Midway in a cat toy's gear train, this piece turns freely on a fixed 1.2 mm steel pin; it is driven at 3.2 to 1 by a 10-tooth nylon pinion 8.4 mm away, and drives a 36-tooth nylon wheel 9.2 mm away at 3.6 to 1. All teeth are of module 0.4 and 20°, with a shift of +0.3 on pinions and −0.3 on wheels. Measured along the pin from the boss that it rests on, the driving teeth reach to 1.9 mm, the driven ones lie from 2.3 to 4.1 mm, and a cover closes the room at 4.7 mm; the driven wheel's hub, 2.3 mm in radius, passes beside it. It passes on 1.6 mN·m both ways at about 900 rpm, in grease, and 100,000 are made yearly.

The two ratios fix a 32-tooth wheel and a 10-tooth pinion, and I mould them as one piece, so nothing can slip between them. Both neighbours are nylon, so this one is acetal: unlike plastics wear each other less.

The wheel is 1.8 mm wide and 13.4 mm across its tips, which leaves 0.2 mm to the neighbour's hub. The pinion stands 2.6 mm out of it, longer than the teeth it drives, so it meets their full width wherever the gear floats. Overall length is 4.4 mm, with 0.3 mm of end play.

At the pinion the tooth force is 1.6 / 2 = 0.8 N. On 1.8 mm of width that is about 4 MPa at the root, low for acetal.

The 1.3 mm bore runs the whole length, for the longest bearing on the pin, and leaves almost 1 mm of wall under the pinion's teeth.

The part in build123d (millimetres):

```python
"""Second gear. Z runs along the pin; the boss that the gear rests on ends at Z = 9.7, and the gear is drawn 0.1 clear of it."""

from math import acos, cos, degrees, pi, radians, sin, tan
from build123d import *

MODULE, PRESSURE_ANGLE, SHIFT, BACKLASH = 0.4, 20, 0.3, 0.06
STAGES = ((9, 30), (10, 32), (10, 36))  # teeth of pinion and wheel, from the motor on
FACE_W = ((7.6, 9.4), (9.8, 11.6), (12, 14.2))  # where the three wheels lie, but 14.2 is the end of this gear's pinion: the wheel that it drives ends at 13.8
PIN_BORE = 1.3


def polar(r, angle):
    return r * cos(radians(angle)), r * sin(radians(angle))


def turned(*points):
    """A solid of revolution about Z through (r, z); a pair of points in place of one is an arc through the first to the second."""
    with BuildPart() as solid:
        with BuildSketch(Plane.XZ):
            with BuildLine():
                last = points[0]
                for p in (*points[1:], points[0]):
                    if isinstance(p[0], tuple):
                        ThreePointArc(last, *p)
                        last = p[1]
                    elif p != last:
                        Line(last, p)
                        last = p
            make_face()
        revolve(axis=Axis.Z)
    return solid.part


def tip_radius(teeth, shift):
    return MODULE * (teeth / 2 + shift + (0.9 if shift > 0 else 1))  # pinions are topped, to keep a land on their teeth


def gear_outline(teeth, shift):
    """Involute teeth, the first on +X."""
    pitch, angle = MODULE * teeth / 2, radians(PRESSURE_ANGLE)
    base, root, tip = pitch * cos(angle), pitch - MODULE * (1.25 - shift), tip_radius(teeth, shift)
    thick = MODULE * (pi / 2 + 2 * shift * tan(angle)) - BACKLASH / 2

    def flank(r, tooth, side):
        a = acos(min(base / r, 1))
        return polar(r, 360 * tooth / teeth + side * degrees(thick / (2 * pitch) + tan(angle) - angle - tan(a) + a))

    start = max(base, root)
    with BuildLine() as tooth:
        for side in (-1, 1):
            ThreePointArc(*(flank(r, 0, side) for r in (start, (start + tip) / 2, tip)))
            if start > root:
                Line(flank(root, 0, side), flank(start, 0, side))
        Line(flank(tip, 0, -1), flank(tip, 0, 1))
        Line(flank(root, 0, 1), flank(root, 1, -1))
    return Face(Wire([Rot(0, 0, 360 * k / teeth) * edge for k in range(teeth) for edge in tooth.edges()]))


def toothed(teeth, shift, z0, z1):
    with BuildPart() as gear:
        extrude(Pos(0, 0, z0) * gear_outline(teeth, shift), amount=z1 - z0, dir=(0, 0, 1))
    return gear.part


def bore(d, z0, z1, lead=0.2):
    """A bore with a lead-in at z0."""
    way = 1 if z1 > z0 else -1
    return turned((0, z0), (d / 2 + lead, z0), (d / 2, z0 + way * lead), (d / 2, z1), (0, z1))


k = 1

top = FACE_W[k + 1][1]
with BuildPart() as gear:
    add(toothed(STAGES[k][1], -SHIFT, *FACE_W[k]))
    add(toothed(STAGES[k + 1][0], SHIFT, FACE_W[k][1], top))
    add(bore(PIN_BORE, FACE_W[k][0], top), mode=Mode.SUBTRACT)

result = gear.part
```
